A robot's lidar and depth camera need a common seat, fixed between two steel uprights. Their relative position matters, and the lidar must sit level within 0.5 degrees.

Coordinates: y is forward from the robot's centre, z up from the floor. The uprights' inner faces are 98 mm to each side and end at y = 150. They have 4.5 mm holes at y = 118 and 140, z = 231. The lidar weighs 280 g; its 66 mm square base sits at z = 220, centred on y = 138, with M3 threads in its underside, 44 mm apart each way. The camera, 40 g, 60 by 17 by 12 mm, looks forward and 20 degrees down. The centre of its back is at y = 198, z = 242, with two M3 threads 40 mm apart across. The deck's underside is at z = 259, and a motor driver below reaches z = 183. Dry, indoors; 1,000 a year.

Both sensors can sit on one folded sheet, so their relative position depends only on its bends. It is 2 mm S235, laser cut, folded and powder coated.

A floor 42 mm deep spans the uprights, with its top at 220 mm. Cheeks fold up at both ends, beside the lidar, and take clinch nuts, so the screws go in from outside with the sensors already mounted. Two screws on each side, 22 mm apart, keep the floor from tilting once they are tight.

The lidar's front screws lie beyond the end of the uprights. A tab 60 mm wide therefore runs on forward under them. About 189 mm ahead of the centre it bends up and leans 20 degrees forward, which points the camera down by the same angle. The tab is as wide as the camera and ends about 8 mm below the deck.

With 3 N of lidar on a 196 mm span, the floor sags less than 0.1 mm. Level is decided by the folding and the uprights' holes. In these the M4 screws have 0.5 mm of play, which over 22 mm lets the lidar tilt fore and aft by up to 1.3 degrees, against the 0.5 allowed. So the screws alone don't set it: a digital level, zeroed on the robot's base plate, must lie on the lidar while all four are tightened.

The model, in build123d:

```python
"""Sensor bridge. Seat of the lidar between the uprights, with a tab that leans forward and carries the camera.

The robot's front is toward -y here, so the brief's forward distances are negative.
"""

import math
from build123d import *

TOP_R = 225
LIDAR_Y = -138
DRUM_R = 224
FACET_Z, FACET_LEAN = 202, 9
SHEET_T = 2
UPRIGHT_X = 98
UPRIGHT_L = 300
BRIDGE_TOP, BRIDGE_SCREW_YS, BRIDGE_SCREW_Z = 220, (-140, -118), 231
LIDAR_SCREWS = 44
CAMERA, CAMERA_UP, CAMERA_BACK, CAMERA_SCREWS = (60, 17, 12), 38, 8.5, 40  # up and back: its lenses' place from the flat on the drum's front, which leans back by FACET_LEAN
CAMERA_DIP = 20  # it sees the floor from 190 ahead
CLEAR = {3: 3.4, 4: 4.5, 5: 5.5, 6: 6.6, 10: 11}  # ISO 273 medium
CLINCH_HOLE = {3: 4.2, 4: 5.4, 6: 8.7}
SIDES = (1, -1)


def corners(size, at=(0, 0)):
    return [(at[0] + i * size[0] / 2, at[1] + j * size[1] / 2) for i in SIDES for j in SIDES]


FACET = Plane(origin=(0, -DRUM_R, FACET_Z), x_dir=(1, 0, 0), z_dir=(0, -math.cos(math.radians(FACET_LEAN)), math.sin(math.radians(FACET_LEAN))))
CAMERA_SEAT = Plane(origin=FACET.from_local_coords((0, CAMERA_UP, -CAMERA_BACK)), x_dir=FACET.x_dir,
                    z_dir=(0, -math.cos(math.radians(CAMERA_DIP)), -math.sin(math.radians(CAMERA_DIP)))).offset(-CAMERA[2])


def bent_section(points, thickness, plane):
    """Section of folded sheet along these mid-plane corners; the inside radius is one thickness."""
    with BuildSketch() as section:
        with BuildLine():
            FilletPolyline(*points, radius=1.5 * thickness)
        trace(line_width=thickness)
    return plane * section.sketch.face()


floor, cheek, rear = BRIDGE_TOP - SHEET_T / 2, UPRIGHT_X - SHEET_T / 2, BRIDGE_SCREW_YS[1] + 10
tip = CAMERA_SEAT.from_local_coords((0, CAMERA[1] / 2, -SHEET_T / 2))
knee = tip.Y + (tip.Z - floor) * math.tan(math.radians(CAMERA_DIP))
with BuildPart() as bridge:
    across = [(-cheek, BRIDGE_SCREW_Z + 8), (-cheek, floor), (cheek, floor), (cheek, BRIDGE_SCREW_Z + 8)]
    extrude(bent_section(across, SHEET_T, Plane.XZ.offset(-rear)), UPRIGHT_L / 2 + rear, dir=(0, -1, 0))
    extrude(bent_section([(rear, floor), (knee, floor), (tip.Y, tip.Z)], SHEET_T, Plane.YZ), CAMERA[0] / 2, both=True)
    with Locations(*[(x, y, floor) for x, y in corners((LIDAR_SCREWS, LIDAR_SCREWS), (0, LIDAR_Y))]):
        Cylinder(CLEAR[3] / 2, SHEET_T, mode=Mode.SUBTRACT)
    with BuildSketch(Plane.YZ):
        with Locations(*[(y, BRIDGE_SCREW_Z) for y in BRIDGE_SCREW_YS]):
            Circle(CLINCH_HOLE[4] / 2)
    extrude(amount=TOP_R, both=True, mode=Mode.SUBTRACT)
    with BuildSketch(CAMERA_SEAT):
        with GridLocations(CAMERA_SCREWS, 0, 2, 1):
            Circle(CLEAR[3] / 2)
    extrude(amount=-SHEET_T, mode=Mode.SUBTRACT)

result = bridge.part
```
